A survey drone stands on three legs. Each leg is a pair of plates, one on either side of a horizontal tube, joined at the foot. This is the plate on the side from which the screws go in.

Datum: the tube's axis, midway between its two clamps; x outward along the tube, y across it, z up.

- The clamps' flat faces lie at y = 15.5 mm. Four M3 screws pass at x = ±20, z = ±16 mm.
- The partner plate meets this one on the plane y = 0 at the foot, with one M3 screw at x = 76.5, z = -228 mm.
- The ground is at z = -240 mm.
- A hard landing puts 190 N upward on the foot, shared by both plates, with some side load.
- Used outdoors on wet grass. It should be light.
- 1,200 a year.

The plate has to come in from y = 15.5 mm at the clamps to y = 0 at the foot. Two opposite bends of about 4.6 degrees do that, at 26 and 218 mm below the tube, so one flat laser-cut blank is enough. I use 3 mm 6061-T6, tumbled and anodised against wet grass.

Most of a solid plate would be dead weight, so I cut it to a truss with 6 mm outer struts, a 5 mm diagonal and a 5 mm rung. The foot is about 80 mm outboard, which puts some 230 N into this plate's outer strut. At 6 x 3 mm and 200 mm long, with held ends, it buckles near 920 N. In 2 mm sheet that drops to about 270 N, too close once side load is added.

The windows stop 206 mm below the tube, so the lower bend and the foot screw sit in solid metal. All five holes are 3.2 mm, clear for M3.

CAD program (build123d, mm):

```python
"""Leg screw plate."""

import math
from build123d import *

BOOM_HEIGHT = 240
M3_CLEAR = 3.2
CLAMP_PITCH = 32
CLAMP_HIGH = 15.5
LEG_PITCH, LEG_EDGE, LEG_STRUT = 40, 4.5, 6
LEG_THICK = 3
LEG_KNEE, LEG_ANKLE, LEG_BEND_R = -26, -218, 8
LEG_HIP, LEG_TOE, LEG_HEEL = -30, 86, 76
LEG_DIAGONAL, LEG_RUNG, LEG_SCREW = ((-12, -48), (53, -130)), -152, (76.5, -228)


def grid(x_pitch, y_pitch):
    return [(sx * x_pitch / 2, sy * y_pitch / 2) for sx in (-1, 1) for sy in (-1, 1)]


def holes(points, diameter):
    """Round holes for a plate's sketch."""
    with BuildSketch(mode=Mode.PRIVATE) as sketch:
        with Locations(*points):
            Circle(diameter / 2)
    return sketch.sketch


LEG_SCREWS = grid(LEG_PITCH, CLAMP_PITCH)


def leg_outline():
    """Truss of a leg plate, seen across the boom."""
    half, top = LEG_PITCH / 2 + LEG_EDGE, CLAMP_PITCH / 2 + LEG_EDGE
    start, end = Vector(*LEG_DIAGONAL[0]), Vector(*LEG_DIAGONAL[1])
    with BuildSketch(mode=Mode.PRIVATE) as body:
        Polygon((-half, top), (-half, LEG_HIP), (LEG_HEEL, -BOOM_HEIGHT), (LEG_TOE, -BOOM_HEIGHT), (half, -CLAMP_PITCH / 2), (half, top), align=None)
    with BuildSketch(mode=Mode.PRIVATE) as windows:
        add(body.sketch)
        offset(amount=-LEG_STRUT, kind=Kind.INTERSECTION)
        with Locations((0, -top)):
            Rectangle(BOOM_HEIGHT, 2 * top, align=(Align.CENTER, Align.MIN), mode=Mode.SUBTRACT)
        with Locations((0, LEG_ANKLE + 2 * LEG_STRUT)):
            Rectangle(BOOM_HEIGHT, BOOM_HEIGHT, align=(Align.CENTER, Align.MAX), mode=Mode.SUBTRACT)
        with Locations((start + end) / 2):
            Rectangle(2 * (end - start).length, LEG_STRUT - 1, rotation=math.degrees(math.atan2((end - start).Y, (end - start).X)), mode=Mode.SUBTRACT)
        with Locations((0, LEG_RUNG)):
            Rectangle(BOOM_HEIGHT, LEG_STRUT - 1, mode=Mode.SUBTRACT)
        fillet(windows.vertices(), 1)
        RectangleRounded(LEG_PITCH - 2 * LEG_EDGE, 2 * (top - LEG_STRUT), 4)
    with BuildSketch(mode=Mode.PRIVATE) as truss:
        add(body.sketch)
        fillet(truss.vertices(), 3.5)
        add(windows.sketch, mode=Mode.SUBTRACT)
    return truss.sketch


side = 1
hole_d = M3_CLEAR

middle = LEG_THICK / 2
with BuildPart() as leg:
    with BuildSketch(Plane.YZ):
        with BuildLine():
            FilletPolyline((side * (CLAMP_HIGH + middle), CLAMP_PITCH), (side * (CLAMP_HIGH + middle), LEG_KNEE), (side * middle, LEG_ANKLE),
                           (side * middle, -BOOM_HEIGHT - 5), radius=LEG_BEND_R + middle)
            offset(amount=middle)
        make_face()
    extrude(amount=BOOM_HEIGHT, both=True)
    with BuildSketch(Plane.XZ):
        add(leg_outline())
        add(holes([*LEG_SCREWS, LEG_SCREW], hole_d), mode=Mode.SUBTRACT)
    extrude(amount=CLAMP_PITCH, both=True, mode=Mode.INTERSECT)

result = leg.part
```
